- Clamps the spray tip on an airless gun, so that it seals and keeps its angle; loosened, it lets the tip turn, and removed, it frees it.
- Datum: the gun body's front face, distances forward.
- Boss: stainless steel, M18x1 male, threaded from 2 to 9.5 mm.
- Seat head: 16.4 mm across, front face at 12 mm, with a 0.85 mm chamfer at its edge.
- Gasket, 15 mm across, from 12 to 14 mm; tip flange, 15 mm across, from 14 to 16 mm; tip barrel, 12.3 mm, to 24 mm.
- The barrel's last 3.8 mm has flats for turning and must stay free.
- All clamping force must go into the gasket. A gasket that has dropped off centre should find its place.
- Paint pushes the tip forward with 423 N; tightening is about 10 N m, with one common spanner.
- Paint and solvent splash outside. 1,000 a year.

A thread undone at every tip change should not gall on a stainless boss, so the nut is C360 brass, turned from 22 mm hexagon bar. Nickel, 8 µm thick, protects it from splashes; the thread is masked.

The 22 mm hexagon leaves 2 mm of wall over the M18 thread, thinning to 1.2 mm toward the nose. The nut is 17 mm long, from 18.3 mm down to 1.3 mm off the body, so it can't bottom before the gasket is tight.

Its lip is 2.3 mm thick with a 12.5 mm mouth round the barrel. Tightening, about 10 / (0.2 × 0.018) = 2.8 kN, presses it on 54 mm² of flange at 51 MPa. Behind it a 15.2 mm bore guides flange and gasket, and a cone at 30 degrees to the axis leads them in from the thread. The front tapers to a rounded nose, 1.9 mm short of the tip's flats.

The model, in CadQuery:

```python
"""Tip nut. Z = 0 is its front face, 18.3 mm ahead of the gun body's, and Z points to the rear."""

from math import radians, sqrt, tan
import cadquery as cq

BREAK = 0.3
NUT_AF = 22
NUT_D = 25
NUT_L = 17
NUT_HEX, NUT_FRONT, NUT_REAR = 5.2, 1.4, 1  # lengths of the hexagon and its two chamfers
NUT_MOUTH, NUT_SINK, NUT_FACE, NUT_NOSE, NUT_NOSE_R, NUT_CONE = 12.5, 0.6, 15, 18.5, 2, 21.8
NUT_LIP, NUT_GUIDE, NUT_GUIDE_L, NUT_THREAD = 2.3, 15.2, 3, 9.8
NUT_LEAD_ANGLE = 30  # a cone leads flange and gasket from the thread into the guide
BOSS_D = 18
BOSS_P = 1
NUT_NOSE_L = NUT_NOSE_R - sqrt(NUT_NOSE_R**2 - (NUT_NOSE - NUT_FACE)**2 / 4)
NUT_LEAD_L = (BOSS_D - BOSS_P - NUT_GUIDE) / 2 / tan(radians(NUT_LEAD_ANGLE))

NUT_OUTSIDE = [(NUT_NOSE, NUT_NOSE_L), (NUT_CONE, NUT_L - NUT_HEX), (NUT_D, NUT_L - NUT_HEX + NUT_FRONT), (NUT_D, NUT_L - NUT_REAR), (NUT_CONE, NUT_L)]
NUT_INSIDE = [(BOSS_D - BOSS_P, NUT_LIP + NUT_GUIDE_L + NUT_LEAD_L), (NUT_GUIDE, NUT_LIP + NUT_GUIDE_L), (NUT_GUIDE, NUT_LIP), (NUT_MOUTH, NUT_LIP)]

outline = [*NUT_OUTSIDE, (BOSS_D + 2 * BREAK, NUT_L), (BOSS_D, NUT_L - BREAK), (BOSS_D, NUT_L - NUT_THREAD), (BOSS_D - BOSS_P, NUT_L - NUT_THREAD),
           *NUT_INSIDE, (NUT_MOUTH, NUT_SINK), (NUT_MOUTH + 2 * NUT_SINK, 0), (NUT_FACE, 0)]
hexagon = (
    cq.Workplane("XY")
    .polygon(6, NUT_AF, circumscribed=True)
    .extrude(NUT_L)
    .rotate((0, 0, 0), (0, 0, 1), 30)
)
nut = (
    cq.Workplane("XZ")
    .polyline([(d / 2, z) for d, z in outline])
    .radiusArc((NUT_NOSE / 2, NUT_NOSE_L), -NUT_NOSE_R)
    .close()
    .revolve(360, (0, 0), (0, 1))
    .intersect(hexagon)
)

result = nut
```
